The elbow joint of a welding robot has a fixed stop: a steel pin on the lower arm, which the elbow's housing meets at both ends of its travel. A buffer on the pin must soften that touch.

- Pin: 25 mm diameter, standing 32 mm out of the arm's flat face. Its last 2 mm is a solid collar of 29 mm.
- The buffer goes on the pin before the pin is pressed into the arm.
- The housing's faces start 11 mm from the arm's face and cover the rest of the pin. They should touch with the pin's axis 20 to 24 mm away.
- Load: the joint's peak torque of 490 N m. At one end of the travel it pushes at 146 mm, so with 3.4 kN; at the other the housing's face slants, which leaves a lever of about 110 mm, so 4.5 kN.
- The housing must not strike the collar in normal use.
- 0 to 45 °C, some grease; 400 a year.

Contact comes from two sides, so a plain round sleeve does the job in any position and needs no clocking. It is turned from polyurethane rod of 90 Shore A, which is tough, elastic and resists grease.

The bore is 25 mm, to match the pin. The outside is 42 mm, so the housing touches at 21 mm from the axis. That leaves a wall of 8.5 mm, and the rubber can be squashed by 21 − 14.5 = 6.5 mm before steel meets the housing.

The larger load uses a little over half of that. Squashed by 3.5 mm, the sleeve touches the housing on a strip 2 × √(21² − 17.5²) = 23.2 mm wide and 29.5 − 11 = 18.5 mm long, or 430 mm². There 4.5 kN makes 10.5 MPa, at which rubber of 90 Shore A gives by a little over a quarter: some 2.3 mm on average over the strip, and 3.5 mm in its middle. A much softer grade would let the housing reach the collar, so the hardness belongs on the order.

The sleeve is 29.5 mm long in a 30 mm space, so the collar keeps it on without pinching it. The outer edges have 1 mm chamfers.

The model, in build123d:

```python
"""Stop buffer."""

from build123d import *

FLOOR = Location()
STOP_PIN = 25
STOP_LONG = 32
STOP_COLLAR = (29, 2)
STOP_SLEEVE = 42


def cornered(points):
    """An outline in which each point with a third number is chamfered by it."""
    out = []
    for k, (u, v, *cut) in enumerate(points):
        here = Vector(u, v)
        ways = [(Vector(*points[n][:2]) - here).normalized() for n in (k - 1, (k + 1) % len(points))] if cut else [Vector()]
        out += [tuple(here + way * (cut[0] if cut else 0))[:2] for way in ways]
    return out


def outline(points, plane=Plane.XY):
    """A sketch through points; each point with a third number is rounded by it."""
    area = sum(a[0] * b[1] - a[1] * b[0] for a, b in zip(points, [*points[1:], points[0]]))
    with BuildSketch(plane) as sketch:
        Polygon(*[p[:2] for p in points[:: 1 if area > 0 else -1]], align=None)
        for u, v, *radius in points:
            if radius:
                fillet(sketch.vertices().sort_by_distance((u, v, 0))[0], radius[0])
    return sketch.sketch


def turn(profile, places=(FLOOR,), mode=Mode.ADD):
    """Revolves a profile of (diameter, z) or (diameter, z, chamfer) about the z of each place."""
    with BuildPart(mode=Mode.PRIVATE) as round_part:
        revolve(outline(cornered([(d / 2, *rest) for d, *rest in profile]), Plane.XZ), Axis.Z)
    with Locations(*places):
        add(round_part.part, mode=mode)


top = STOP_LONG - STOP_COLLAR[1] - 0.5
with BuildPart() as sleeve:
    turn([(STOP_PIN, top), (STOP_SLEEVE, top, 1), (STOP_SLEEVE, 0, 1), (STOP_PIN, 0)])

result = sleeve.part
```
